Where a 50 mm shaft, turning at 2,000 rpm either way, enters a casing full of gritty sludge at up to 0.9 bar below the air, this part holds the seals and a small store of oil between them. It is fixed from behind to the casing's 8 mm back plate, which has four M8 threads on a 110 mm circle and can be bored to suit, with a gasket 2 mm thick when squeezed; it takes the fixed ring of a mechanical seal, 70 mm across and 9.5 mm long, whose face may not stand beyond the plate's inner side, and at its rear a 50 x 72 x 8 mm lip seal. There are 50 mm of room behind the plate, the oil must be filled without dismantling, and ten are needed a year.

Both seals must be concentric with the shaft, so one turned piece holds them, bored from both sides of a billet.

From the rear, a 72 mm bore takes the lip seal. Then comes the oil room, 62 mm across and about 20 mm long, which holds some 22 ml round the shaft. Its smaller bore leaves shoulders of 5 and 4 mm for the two seals to stop against. The front bore, 70 mm and 9.5 mm deep, takes the fixed ring.

Without a keeper, nothing would hold that ring in from the front. The oil behind it is at about the air's pressure, so at 0.9 bar below the air the ring is pushed toward the casing with some 75 N, on the 830 mm² between its rim and the 62 mm turning ring that runs on it; only the seal's spring and the grip of its rubber resist. So the spigot's end has three M3 threads, 6 mm deep, on a 77 mm circle, for a stainless keeper ring 1 mm thick, 85 mm outside and 64 mm inside. The keeper is a piece of its own, made with the housing and fitted from the casing's side once the fixed ring is in. Its M3 x 6 screws, set with thread locker, are countersunk through it into the spigot, where each thread's mouth is opened to 5 mm for the head, so it ends flush with the plate's inner side.

An 86 mm spigot enters the back plate and centres the housing, with 8 mm of wall round the ring. It ends 1 mm short of the plate's inner side. The flange is 128 mm across and 30 mm thick, with four 9 mm holes; with gasket and screw heads it takes 40 of the 50 mm. An M10 x 1 plug hole runs in from the rim to the oil room, so oil goes in from outside. The oil keeps the S235 bores from rusting, and paint the outside.

The model, in CadQuery:

```python
"""Seal housing. From its back: the lip seal, the oil room with its filler, and the seat of the mechanical seal with the threads for its keeper."""

import cadquery as cq

SEAL_D, SEAL_W, SEAL_HOUSING_L, SEAL_PCD, SEAL_SPIGOT_D = 72, 8, 30, 110, 86
FACE_SEAT, OIL_ROOM_D, OIL_PLUG_Z = (70, 9.5), 62, 18  # the seat of the mechanical seal, EN 12756, and the oil room behind it
BACK_T = 8
GASKET_GAP = 2

SEAL_HOUSING_R = 64
SEAL_FACE = SEAL_HOUSING_L + GASKET_GAP + BACK_T - 1  # from the housing's back
OIL_PLUG, OIL_PLUG_L = (10, 1), 8
KEEPER_PCD, KEEPER_THREAD, KEEPER_TAP, KEEPER_SINK = 77, (3, 0.5), (6, 8), 5  # for the 1 mm ring that holds the seat in; its screws' heads sink into the spigot

r, lip, room, seat, spigot, floor = SEAL_HOUSING_R, SEAL_D / 2, OIL_ROOM_D / 2, FACE_SEAT[0] / 2, SEAL_SPIGOT_D / 2, SEAL_FACE - FACE_SEAT[1]

back = cq.Workplane("XY")
front = cq.Workplane("XY", origin=(0, 0, SEAL_FACE))
filler = cq.Workplane("XZ", origin=(0, r, OIL_PLUG_Z))

part = (
    cq.Workplane("XZ")
    .polyline([(lip + 1, 0), (r - 1, 0), (r, 1), (r, SEAL_HOUSING_L), (spigot, SEAL_HOUSING_L), (spigot, SEAL_FACE - 1), (spigot - 1, SEAL_FACE), (seat + 0.7, SEAL_FACE), (seat, SEAL_FACE - 2),
               (seat, floor), (room, floor), (room, SEAL_W + 1), (lip, SEAL_W + 1), (lip, 1)])
    .close()
    .revolve(360, (0, 0, 0), (0, 1, 0))
)
part = part.copyWorkplane(back).polarArray(SEAL_PCD / 2, 45, 360, 4).circle(9 / 2).cutBlind(SEAL_HOUSING_L)
part = part.copyWorkplane(filler).circle((OIL_PLUG[0] - OIL_PLUG[1]) / 2).cutBlind(r)
part = part.copyWorkplane(filler).circle(OIL_PLUG[0] / 2).cutBlind(OIL_PLUG_L + 4)
part = (
    part.copyWorkplane(front)
    .polarArray(KEEPER_PCD / 2, 90, 360, 3)
    .hole(KEEPER_THREAD[0] - KEEPER_THREAD[1], KEEPER_TAP[1])
    .polarArray(KEEPER_PCD / 2, 90, 360, 3)
    .cskHole(KEEPER_THREAD[0], KEEPER_SINK, 90, KEEPER_TAP[0])
)

result = part
```
